- Leading edge of a drone's tailplane, 1,428 mm long and of one section throughout. It joins the upper and the lower skin.
- Datum: u aft from the foremost line, heights from the chord plane.
- Outer section, symmetrical: ±4.25 at u = 3.5 and ±6.8 at u = 10; the nose's radius is about 2.7 mm.
- Skins: aluminium sheet, 0.3 thick, rolled. They start at u = 3.5 and must lie flush with the nose.
- Ribs and poured foam begin at u = 10.1.
- Exposed to rain, sun, grit and knocks in transport. The tailplane is painted as a whole.
- 60 a year.

Wrapping one sheet round the nose would mean a bend of 2.7 mm radius along 1.4 m, which rolls cannot make. Two skins meeting at the edge would leave a sharp seam where every knock lands. A solid strip does better: it forms the nose itself and gives each skin a land to be glued to.

I use spruce moulding, sawn to 1,428 mm. It is light, glues well and can be sanded when dented. Paint keeps out the rain.

The first 3.4 mm has the full outer section. Behind it each face steps in by 0.4 mm, for 0.3 mm of sheet and 0.1 mm of epoxy, so the skin ends flush. This land runs to u = 10, about 6.5 mm of lap on each skin, and the strip stops just short of the ribs and the foam.

CAD program (CadQuery, mm):

```python
"""Tailplane nose strip. x is u + 1172, y the height from the chord plane, and z runs along the span from one end."""

import math
import cadquery as cq

BOND = 0.1
TAIL_WALL = 0.3
TAIL_U = 1172
TAIL_CHORD = 200
TAIL_HALF_SPAN = 714
TAIL_FOIL, TAIL_EDGE, TAIL_NOSE_STRIP = (0.165, 0.105, 0.11), 1, (3.5, 10)  # section


def foil_height(fullness, edge, share):
    """Height of an aerofoil's face at a share of the chord; fullness and the trailing edge's height in millimetres."""
    nose, middle, tail = fullness
    return math.sqrt(share) * (1 - share) * (nose * (1 - share) ** 2 + 2 * middle * share * (1 - share) + tail * share ** 2) + edge * share


def foil(fullness, lead, chord, edge, start, end, inset=0):
    """Points (u, height) along one face, moved inward by inset."""
    first, last = (math.sqrt((u - lead) / chord) for u in (start, end))
    points = []
    for i in range(21):
        t = first + (last - first) * (i / 20 if first else (i / 20) ** 1.4)
        u, height = lead + t * t * chord, foil_height(fullness, edge, t * t)
        du = lead + (t + 1e-6) ** 2 * chord - u
        dh = foil_height(fullness, edge, (t + 1e-6) ** 2) - height
        length = math.hypot(du, dh)
        if t == 0:
            points.append((u, 0))
        elif i in (0, 20):  # the ends keep their u
            points.append((u, height - inset * length / du))
        else:
            points.append((u + inset * dh / length, height - inset * du / length))
    return points


def tail_face(up, start, end, inset=0):
    fullness = tuple(f * TAIL_CHORD for f in TAIL_FOIL)
    return [(u, up * w) for u, w in foil(fullness, TAIL_U, TAIL_CHORD, TAIL_EDGE, start, end, inset)]


def nose_strip(wall, lap, end, length):
    """The leading edge, with a rebate for each skin."""
    tip = tail_face(1, TAIL_U, lap - BOND)[::-1] + tail_face(-1, TAIL_U, lap - BOND)[1:]
    upper, lower = (tail_face(up, lap - BOND, end, inset=wall + BOND) for up in (1, -1))
    return (
        cq.Workplane("XY")
        .spline(tip, parameters=list(range(len(tip))))
        .lineTo(*lower[0])
        .spline(lower[1:], parameters=list(range(len(lower))), includeCurrent=True)
        .lineTo(*upper[-1])
        .spline(upper[-2::-1], parameters=list(range(len(upper))), includeCurrent=True)
        .close()
        .extrude(length)
    )


result = nose_strip(TAIL_WALL, *(TAIL_U + u for u in TAIL_NOSE_STRIP), 2 * TAIL_HALF_SPAN)
```
